A robot vacuum's nose rests on one swivelling caster, and this part holds its roller. Measure heights from the floor and radii from the swivel axis. The roller is 22 mm in diameter and 14 mm wide, and turns on a 3 x 20 mm steel pin with a knurl at one end. A headed steel stem, 3.95 mm in diameter, comes up from below; the underside of the part must seat its 7 mm head at 25 mm. The stem turns in a 7 mm bronze bush whose lower face is at 31.5 mm and takes the load. All this sits in a round well with a 32 mm roof, 43.6 mm across at its narrowest. The load is up to 9 N, plus 16 N rearward at door strips, on floors with hair and grit, and the caster must trail by itself. The yearly need is 60,000.

Acetal suits a part that rubs on a bronze bush and a turning roller with no grease, and moulding forms it in one piece, with two side pins for the axle's holes.

The roller's axis trails the swivel by 6 mm, so the caster swings round behind the direction of travel. The 9 N load then tips the stem with only 54 N·mm. A door strip adds 16 × 20.5 = 330 N·mm, and the stem sees about 63 MPa, which steel carries easily. Two cheeks, 3 mm thick at the root, stand 14.2 mm apart there and about 14.5 mm at the pin, because of draft; the roller keeps about 0.25 mm a side. The roof is 3 mm above the roller.

Hair is the main enemy, so the roof widens into a cap 41.6 mm across with a skirt down to 16 mm. It leaves a ring of little more than 1 mm to the well's wall. A 10 mm hub rises to the bush, and its 3.89 mm bore grips the stem by 0.06 mm.

The part in CadQuery (millimetres):

```python
"""Caster fork."""

import math
import cadquery as cq

DRAFT = 0.6
SMALL_COVE = 1
STUB_D = 4
PRESS = 0.06
CASTER_TRAIL = 6
CASTER_D = 22
CASTER_WIDTH = 14
CASTER_ROOF = 32
SKIRT_FOOT, SKIRT_RADIUS, FORK_ROOF = 16, 20.8, 25


def sin(a):
    return math.sin(math.radians(a))


def cos(a):
    return math.cos(math.radians(a))


def poly(*corners):
    """A polygon; a corner (x, y, r) is rounded."""
    points = [c[:2] for c in corners]
    s = cq.Sketch().polygon(points + points[:1])
    for x, y, r in (c for c in corners if len(c) > 2):
        s = s.reset().vertices(cq.selectors.NearestToPointSelector((x, y, 0))).fillet(r)
    return s.reset()


def link(a, ra, b, rb):
    """Two circles and the tangents between them, as an outline (y, z)."""
    heading = math.degrees(math.atan2(b[1] - a[1], b[0] - a[0]))
    spread = math.degrees(math.acos((ra - rb) / math.dist(a, b)))
    on = lambda c, r, turn: (c[0] + r * cos(heading + turn), c[1] + r * sin(heading + turn))
    return (
        cq.Workplane("YZ")
        .moveTo(*on(a, ra, spread))
        .threePointArc(on(a, ra, 180), on(a, ra, -spread))
        .lineTo(*on(b, rb, -spread))
        .threePointArc(on(b, rb, 0), on(b, rb, spread))
        .close()
    )


cheek = CASTER_WIDTH / 2 + 0.3
axle = (-CASTER_TRAIL, CASTER_D / 2)

# the two cheeks narrow by the draft from the roof down
lean = FORK_ROOF * math.tan(math.radians(DRAFT))
walls = (
    cq.Workplane("XZ")
    .polyline([
        (cheek - 0.2, FORK_ROOF),
        (cheek + 2.8, FORK_ROOF),
        (cheek + 2.8 - lean, 0),
        (cheek - 0.2 + lean, 0),
    ])
    .close()
    .extrude(30, both=True)
    .mirror("YZ", union=True)
)
cheeks = link(axle, 4, (-2, FORK_ROOF + 0.5), 11).extrude(cheek + 3, both=True).intersect(walls)

# roof, skirt and stub boss: the profile (r, z) revolved about the upright axis
r, top = SKIRT_RADIUS, FORK_ROOF + 2.5
profile = poly(
    (0, FORK_ROOF), (r - 2.1, FORK_ROOF, SMALL_COVE), (r - 2, SKIRT_FOOT), (r, SKIRT_FOOT), (r - 0.2, top, SMALL_COVE + 2),
    (5, top, SMALL_COVE), (4.9, CASTER_ROOF - 0.5), (0, CASTER_ROOF - 0.5),
)
cap = cq.Workplane("YZ").placeSketch(profile).revolve(360, (0, 0, 0), (0, 1, 0))

# coves where the cheeks meet the roof
fork = (
    cheeks.union(cap)
    .edges(cq.selectors.BoxSelector((-11, -14, FORK_ROOF - 0.1), (11, 10, FORK_ROOF + 0.1), boundingbox=True))
    .fillet(SMALL_COVE)
)

stub_hole = (
    cq.Workplane("XY")
    .workplane(offset=FORK_ROOF)
    .circle((STUB_D - 0.05 - PRESS) / 2)
    .extrude(CASTER_ROOF - FORK_ROOF)
)
axle_hole = cq.Workplane("YZ").moveTo(*axle).circle(3 / 2).extrude(cheek + 3, both=True)

result = fork.cut(stub_hole).cut(axle_hole)
```
